- Rear corner post of a welded portal that stands on a machine table and carries a control box; 120 a year, two per machine.
- Datum: centre of the foot, z upward; mm.
- Top: level with the box's roof at z 750, closed by a plastic cap for 40 mm square tube.
- Foot: a steel plug, 34.8 square and 12 thick, is welded in flush. One M10 bolt holds it from below.
- A beam and a tie, both 40 square, are welded to two neighbouring faces at z 500 and z 730.
- A wiring duct is screwed to the beam's face with M4 on the centre line at z 100 and z 400.
- Load: 100 N down and 25 N sideways, its quarter of a push on the portal.
- Left and right should be one part.

The plug, cap and beams all suit 40 × 40 mm tube with a 2.5 mm wall, so the question is whether that is stiff enough. Between the table and the lower beam 480 mm stands free. With both ends held, 25 N moves it 25 × 480³ / (12 × 210,000 × 83,800) = 0.01 mm. It is.

S235 welds easily, and the whole frame is powder coated afterwards. The tube is sawn square to 750 mm.

A 2.5 mm wall would give an M4 screw fewer than four threads. The duct's two places are therefore 6 mm holes for blind rivet nuts, set after coating. Both lie on the centre line of one face, so the same piece turned half round serves the other corner. One drilling jig covers all 120.

The part in OpenSCAD (millimetres):

```openscad
// Rear upright.

$fn = 96;

RIVET_NUT = 6;  // M4, flush: hole
TUBE = 40;
TUBE_WALL = 2.5;
TUBE_R = 4;
HALF = TUBE / 2;
PORTAL_H = 750;
DUCT_SCREW_Z = [100, 400];
eps = 0.01;

module rounded_square(size, r) {
    offset(r = r) square(size - 2 * r, center = true);
}

module square_tube(length) {
    linear_extrude(length)
        difference() {
            rounded_square(TUBE, TUBE_R);
            rounded_square(TUBE - 2 * TUBE_WALL, TUBE_R - TUBE_WALL);
        }
}

module rivet_nut_holes() {
    for (z = DUCT_SCREW_Z)
        translate([HALF - TUBE_WALL - eps, 0, z])
            rotate([0, 90, 0])
                cylinder(d = RIVET_NUT, h = TUBE_WALL + 2 * eps);
}

difference() {
    square_tube(PORTAL_H);
    rivet_nut_holes();
}
```
